- Carries one copper coil of a radial magnetic bearing in a vacuum pump, and insulates it from the iron pole.
- Pole, measured from the shaft axis: 18 mm along the axis, 12 mm wide, with its face at radius 19.8 mm. It ends in a round yoke of radius 36 mm.
- Assembly: the wound bobbin enters along the bore, then moves outward onto the pole. On the way it passes between two neighbouring pole tips 22.6 mm apart.
- Room along the axis: 7 mm beyond each end of the pole.
- The shaft turns inside the pole faces, so nothing may stand out past them.
- Fit as much copper as possible. The coil carries 1.8 A, 3 A at peaks.
- Surroundings: nitrogen at a few mbar, up to 110 °C, and briefly a housing at 140 °C during assembly. No vapours that foul a vacuum.
- 3,200 a year.

The coil has to be wound first and then pass a 22.6 mm opening, so that opening sets the width. The cheeks are 22.2 mm wide, which leaves 0.2 mm on each side.

PEEK stands 140 °C and gives off little in vacuum, where nylon would release water. At 3,200 a year it is moulded.

- **Length:** 13.5 mm, starting 0.8 mm behind the pole face. The outer cheek's side edges then reach radius 35.8 mm, just inside the 36 mm yoke.
- **Winding space:** the channel is 4.3 mm deep and 11.9 mm long at the middle. The barrel wall is only 0.75 mm, thinning to 0.63 mm, because every tenth costs copper.
- **Window:** 18.1 × 12.1 mm at the shaft end, opening at 0.5° a side toward the yoke. The mould's core draws out that way, and the wide end goes over the pole first.
- **Cheeks:** both faces slope by about 0.6°, so the two mould halves draw sideways out of the channel.
- **Ends:** the cheeks stand 5.1 mm past the pole, inside the 7 mm allowed.

CAD program (FreeCAD, mm):

```python
"""Bearing bobbin.

z = 0 is its shaft end, 20.6 mm from the shaft axis; z points outward to the yoke, and x lies along the shaft.
"""

import math

import FreeCAD as App
import Part
from FreeCAD import Vector

slip = 0.05
core_h = 18
pole_w = 12
bobbin_l = 13.5
coil_build = 5
bobbin_wall, cheek_taper, cheek_rim, bobbin_draft = 0.8, 0.12, 0.1, 0.5


def round_pole(out):
    length, width = core_h + 2 * out, pole_w + 2 * out
    block = Part.makeBox(length, width, bobbin_l, Vector(-length / 2, -width / 2, 0))
    # only the upright edges have their centre at mid-height
    corners = [e for e in block.Edges if abs(e.CenterOfMass.z - bobbin_l / 2) < 0.01]
    return block.makeFillet(out, corners)


def pole_window(length):
    sections = []
    for z in (0, length):
        grow = slip + z * math.tan(math.radians(bobbin_draft))
        x, y = core_h / 2 + grow, pole_w / 2 + grow
        sections.append(Part.makePolygon([
            Vector(-x, -y, z), Vector(x, -y, z), Vector(x, y, z), Vector(-x, y, z), Vector(-x, -y, z),
        ]))
    return Part.makeLoft(sections, True, True)


def cheek_plate(z):
    y = pole_w / 2 + coil_build + cheek_rim + 1
    points = [
        (0, 0), (y, cheek_taper), (y, bobbin_wall - cheek_taper),
        (0, bobbin_wall), (-y, bobbin_wall - cheek_taper), (-y, cheek_taper), (0, 0),
    ]
    profile = Part.makePolygon([Vector(-core_h, py, z + pz) for py, pz in points])
    return Part.Face(profile).extrude(Vector(2 * core_h, 0, 0))


cheek = round_pole(coil_build + cheek_rim)
cheeks = [cheek_plate(z).common(cheek) for z in (0, bobbin_l - bobbin_wall)]
bobbin = round_pole(bobbin_wall).multiFuse(cheeks).removeSplitter()
bobbin = bobbin.cut(pole_window(bobbin_l))

result = bobbin
Part.show(result)
```
